- The frame from which a cooler's food basket hangs.
- Datum: the top of the ledge round the ice room, on the room's long centreline.
- The ledge is 11 mm wide, from 102 to 113 mm either side, with its inner edge rounded to 6 mm and its outer corner to 3 mm. At the end of the room its wall is 200 mm from mid-length, with corners of 36 mm radius.
- The basket fills one half; a 4 mm board stands at mid-length, so that side of the frame has no support.
- Twelve 3 mm wires hook over the frame and are welded to it.
- About 50 N of food; the lid is 20 mm above the ledge.
- Melt water, salt, food.
- 5,000 a year.

The side next to the board sets the wire, because it spans the room unsupported. If it takes half the food, 25 N spread over 218 mm, the moment is 0.68 Nm. In 5 mm wire that is 55 MPa, comfortable for 304 stainless, which also suits salt and food and welds well to the hanging wires.

The frame is one length of wire, bent to a rectangle of 186 × 218 mm on its centreline and butt welded. That width puts the wire 109 mm out, on the narrow flat between the ledge's two roundings, with 1.5 mm left to the wall. Corners of 32 mm radius follow the ledge round. The length leaves over 5 mm to the board when the frame is pushed up to the end wall.

CAD program (CadQuery, mm):

```python
"""Basket rim. Its ends are butt welded; it is drawn endless.
The origin is the middle of the frame; z = 0 is the wire's centre line, 2.5 mm above the ledge."""

import cadquery as cq

WELL_W = 204
WELL_R = 25
BASKET_L = 186
BASKET_OUT = 7
BASKET_W, BASKET_R = WELL_W + 2 * BASKET_OUT, WELL_R + BASKET_OUT
RIM_WIRE = 5

STRAIGHT_L = BASKET_L - 2 * BASKET_R
STRAIGHT_W = BASKET_W - 2 * BASKET_R

plan = (
    cq.Workplane("XY")
    .moveTo(-STRAIGHT_L / 2, -BASKET_W / 2)
    .lineTo(STRAIGHT_L / 2, -BASKET_W / 2)
    .tangentArcPoint((BASKET_R, BASKET_R))
    .lineTo(BASKET_L / 2, STRAIGHT_W / 2)
    .tangentArcPoint((-BASKET_R, BASKET_R))
    .lineTo(-STRAIGHT_L / 2, BASKET_W / 2)
    .tangentArcPoint((-BASKET_R, -BASKET_R))
    .lineTo(-BASKET_L / 2, -STRAIGHT_W / 2)
    .tangentArcPoint((BASKET_R, -BASKET_R))
    .close()
)
rim = (
    cq.Workplane("YZ", origin=(-STRAIGHT_L / 2, -BASKET_W / 2, 0))
    .circle(RIM_WIRE / 2)
    .sweep(plan)
)

result = rim
```
